Two of these upright plates, with outer faces 110 mm apart, hold the fan and the strap drum of a rowing machine; 40,000 are needed a year. Measured from the fan's axle (x to the rear, z up), the drum's axle is at x 259.5; both are 10 mm thick and clamped by nuts, the drum goes in from below, and the fan's axle is pulled forward by an eye bolt to tension a belt. Each plate lies against a 50 mm deep frame tube that rises rearward at 42 degrees, turns forward through 90 degrees on a 75 mm radius with its corner at (209, 83), and carries a cross plate whose underside is 20 mm behind its centre line. Fingers must not pass between tube and fan guard there. A 30 mm square beam meets the inner face at (342, -16), and a 30 mm deep one the outer face from (197, 55) to (338, 3). M4 cover screws go in at (102, -85), (161, -85) and (355, -39), and tapping screws at (222.5, -22) and (296.5, -22). The strap pulls the drum with 480 N, forward and 32 degrees up; the belt pulls with 360 N.

Both axles must go in sideways with everything already on them, so each gets an open slot, 10.4 mm wide for a 10 mm axle. The drum's slot opens downward: the strap pulls the drum up, against the closed end. The fan's slot opens forward and runs 14 mm behind the axle's place, so the axle can move back to slacken the belt. Its two arms end square at x -30, where the eye bolt's bracket bears.

The plate is 4 mm S235, blanked in one stroke, then drilled and tapped M4. That thickness gives the cover screws nearly six threads without nuts. It is welded to the tube and the beams.

Its upper edge follows the tube's bend and grows into an ear. The ear props the cross plate along about 75 mm, and shuts the gap between tube and fan guard. The two holes for tapping screws are 4.6 mm.

The model, in CadQuery:

```python
"""Axle plate, lying flat. The origin is the fan's axle; x runs to the rear, and y is the machine's z, up."""

import math

import cadquery as cq

SIDES = (-1, 1)  # front, rear
SCREW_HOLE = 4.6
LOOP_DEEP = 50
LOOP_BEND = 75
LOOP_LEAN = 42
LOOP_AT = (159, 139)
PLATE_T, BRIDGE_T, DRUM_AT, AXLE_SLOT = 4, 5, 259.5, 10.4
EAR_FROM, EAR_TO, EAR_DEEP = -54, 27, 24  # along the tube's upper straight from the end of its bend, and forward of its centre line: the ear props the cross plate, and shuts the gap between fan guard and tube
TUG_AT = 30
COVER_SCREWS = [(102, -85), (161, -85), (355, -39)]
CASE_SCREWS = [(37 * s, -22) for s in SIDES]
PANEL_Z = LOOP_DEEP / 2


def on_slope(up, off):
    """A place up the tube's upper straight from the end of its bend, and off its centre line to the rear, as (x, y) from the fan's axle."""
    a = math.radians(90 - LOOP_LEAN)
    return (LOOP_AT[0] - up * math.cos(a) + off * math.sin(a),
            LOOP_AT[1] + up * math.sin(a) + off * math.cos(a))


def outline(corners):
    """A polygon; the third number rounds that corner."""
    points = [cq.Vector(x, y, 0) for x, y, _ in corners]
    sketch = cq.Sketch().face(cq.Wire.makePolygon(points, close=True))
    for x, y, r in corners:
        sketch = sketch.vertices(cq.selectors.NearestToPointSelector((x, y, 0))).fillet(r).reset()
    return sketch


SLOT = AXLE_SLOT / 2
CORNERS = [  # a fork for the fan's axle, a slot from below for the drum's
    (-TUG_AT, -18, 2), (55, -18, 20), (92, -92, 8), (172, -92, 8), (200, -45, 20),
    (DRUM_AT - SLOT, -45, 3), (DRUM_AT - SLOT, SLOT, 5), (DRUM_AT + SLOT, SLOT, 5), (DRUM_AT + SLOT, -47, 3),
    (364, -47, 8), (369, -20, 8), (346, 24, 10), (192, 78, 10),
    *[(*on_slope(up, off), 3) for up, off in ((EAR_FROM, PANEL_Z - BRIDGE_T), (EAR_TO, PANEL_Z - BRIDGE_T), (EAR_TO, -EAR_DEEP))],
    (*on_slope(EAR_DEEP - LOOP_BEND, -EAR_DEEP), LOOP_BEND - EAR_DEEP), (101, 18, 30), (-TUG_AT, 18, 2),
    (-TUG_AT, SLOT, 2), (14, SLOT, 5), (14, -SLOT, 5), (-TUG_AT, -SLOT, 2)]

result = (
    cq.Workplane("XY")
    .placeSketch(outline(CORNERS))
    .extrude(PLATE_T)
    .faces(">Z")
    .workplane(origin=(0, 0, 0))
    .pushPoints(COVER_SCREWS)
    .hole(4)
    .pushPoints([(DRUM_AT + x, y) for x, y in CASE_SCREWS])
    .hole(SCREW_HOLE)
)
```
